A gripper's motor turns this part at up to 2,400 rpm and 0.12 N m, and it must move a bronze nut 8.4 mm in 0.14 s, push it with 123 N, and not run back when power fails, in a grease whose friction is 0.10 to 0.15. From its lower tip, the nut works between 0.7 and 17.5 mm, under a roof that moves with it and has a 7 mm hole; two bearings, 8 mm bore and 10.6 mm across the inner ring with a seal beyond, sit from 24.3 to 34.3 mm and are clamped from below by an M8 x 0.5 nut 2.2 mm high. At 35.4 mm lies a loose plastic cross, 12 mm across and 2 mm thick with slots 2.5 mm wide, which brings the torque, all inside a fixed ring of 12.6 mm bore; the yearly need is 1,500.

Speed and locking pull the lead in opposite directions. At 40 turns a second, 8.4 mm in 0.14 s needs a lead of 1.5 mm. On a trapezoidal thread of 6 mm that is a lead angle of 5.2 degrees, which locks above a friction of 0.088, under the grease's lowest 0.10. The thread passes the 7 mm hole with 0.5 mm all round.

Stainless 303 turns cleanly. Both threads, journal and collar come from one chucking, so they share one axis; only the jaws are milled afterwards. At the 4.2 mm relief behind the thread, peak torque gives 120 / 14.5 = 8 MPa.

The 8 mm journal carries both bearings. Above them a collar of 10.2 mm, 0.3 mm high, bears on the inner ring alone and keeps the 12 mm head off the seal. Two jaws on the head, 2.45 mm wide and 1.9 mm high, slide in the cross and allow for offset to the motor.

CAD program (build123d, mm):

```python
"""Lead screw. Trapezoidal 6 x 1.5: a lead angle of 5.2 degrees, which locks itself. Origin at the tip.

Names that end in _Z are heights over the gripper's fingertips; the tip lies at SCREW_Z."""

import math
from build123d import *

EDGE = 0.3  # broken edges
NUT_TRAVEL = 8.4  # a fifth more than a finger's, which leaves the motor a reserve
RESERVE = 0.5  # of the slider, from the open end to the buffer; play and tolerances come off it, not off the stroke
SUMP_Z, SUMP_D = 34.3, 21  # in the rail, under the slider
BUFFER = (13, SUMP_D - 0.4, 1)  # bore, outside, thickness
SLIDER_ROOF = 0.9
SNAP_LAND = 0.8
SNAP_RING = (11, 13.6, 0.8)
NUT_FLANGE = (12.7, 1.4)
SPRING_L = 10
SLIDER_Z = SUMP_Z + BUFFER[2] + RESERVE
NUT_Z = SLIDER_Z + SNAP_LAND + SNAP_RING[2]
SPRING_Z = NUT_Z + NUT_FLANGE[1]
SLIDER_H = SPRING_Z + SPRING_L + SLIDER_ROOF - SLIDER_Z
ROOF_Z = SLIDER_Z + SLIDER_H + NUT_TRAVEL
LEAD = 1.5
SCREW_Z, SCREW_D, SCREW_THREAD, SCREW_TIP, SCREW_RELIEF = 36.2, 6, 18.4, 0.6, (4.2, 2.7)
FLANK, THREAD_CLEAR, BACKLASH = 15, 0.1, 0.08  # trapezoidal thread
PITCH_D = SCREW_D - LEAD / 2
THRUST = (8, 16, 5)  # 688; full grip is a fifth of its static rating of 590 N
LOCKNUT_H = 2.2
SHOULDER_T = LOCKNUT_H + 0.2
THRUST_Z = ROOF_Z + SHOULDER_T
RETAINER_Z = THRUST_Z + 2 * THRUST[2]
COLLAR_D, COLLAR_T, SCREW_HEAD_T = 10.2, 0.3, 1.1
COUPLING_D, JAW_BORE, JAW_W, JAW_H = 12, 7, 2.45, 1.9
CROSS_Z = RETAINER_Z + SCREW_HEAD_T
UP = (Align.CENTER, Align.CENTER, Align.MIN)


def jaws():
    """One half of the coupling: two jaws along x that stand on z = 0, with a lead-in on their flanks."""
    with BuildPart(mode=Mode.PRIVATE) as pair:
        Box(COUPLING_D + 1, JAW_W, JAW_H, align=UP)
        chamfer(pair.edges().filter_by(Axis.X).group_by(Axis.Z)[-1], EDGE)
        Cylinder(COUPLING_D / 2, JAW_H, align=UP, mode=Mode.INTERSECT)
        Hole(JAW_BORE / 2, JAW_H)
    return pair.part


def groove_width(d, inside):
    """Of the thread's groove at diameter d, in the screw or the nut; the backlash comes off the screw."""
    slope = (d - PITCH_D) * math.tan(math.radians(FLANK))
    return LEAD / 2 - slope if inside else LEAD / 2 + slope + BACKLASH


def thread_turn(d_root, d_open, inside):
    """One right-hand turn of the groove, from +x at z = 0."""
    with BuildPart(mode=Mode.PRIVATE) as turn:
        with BuildSketch(Plane.XZ):
            low, high = sorted((d_root, d_open))
            Polygon(*[(d / 2, s * groove_width(d, inside) / 2) for d, s in ((low, -1), (high, -1), (high, 1), (low, 1))], align=None)
        sweep(path=Edge.make_helix(LEAD, LEAD, PITCH_D / 2), is_frenet=True)
    return turn.part


turn, pair = thread_turn(SCREW_D - LEAD - 2 * THREAD_CLEAR, SCREW_D + 0.2, False), jaws()
journal, collar, head = (z - SCREW_Z for z in (THRUST_Z - LOCKNUT_H, RETAINER_Z, CROSS_Z))
with BuildPart() as screw:
    for d, z, edge in ((COUPLING_D, collar + COLLAR_T, 0), (COLLAR_D, collar, 0), (THRUST[0], journal, EDGE), (SCREW_D, 0, SCREW_TIP)):
        with Locations((0, 0, z)):
            Cylinder(d / 2, head - z, align=UP)
        if edge:
            chamfer(screw.edges().group_by(Axis.Z)[0], edge)
    with BuildSketch(Plane.XY.offset(SCREW_THREAD)):
        Circle(SCREW_D)
        Circle(SCREW_RELIEF[0] / 2, mode=Mode.SUBTRACT)
    extrude(amount=SCREW_RELIEF[1], mode=Mode.SUBTRACT)
    with Locations(Location((0, 0, head), (0, 0, 90))):
        add(pair)
    for k in range(-1, math.ceil(SCREW_THREAD / LEAD) + 1):
        with Locations((0, 0, k * LEAD)):
            add(turn, mode=Mode.SUBTRACT)

result = screw.part
```
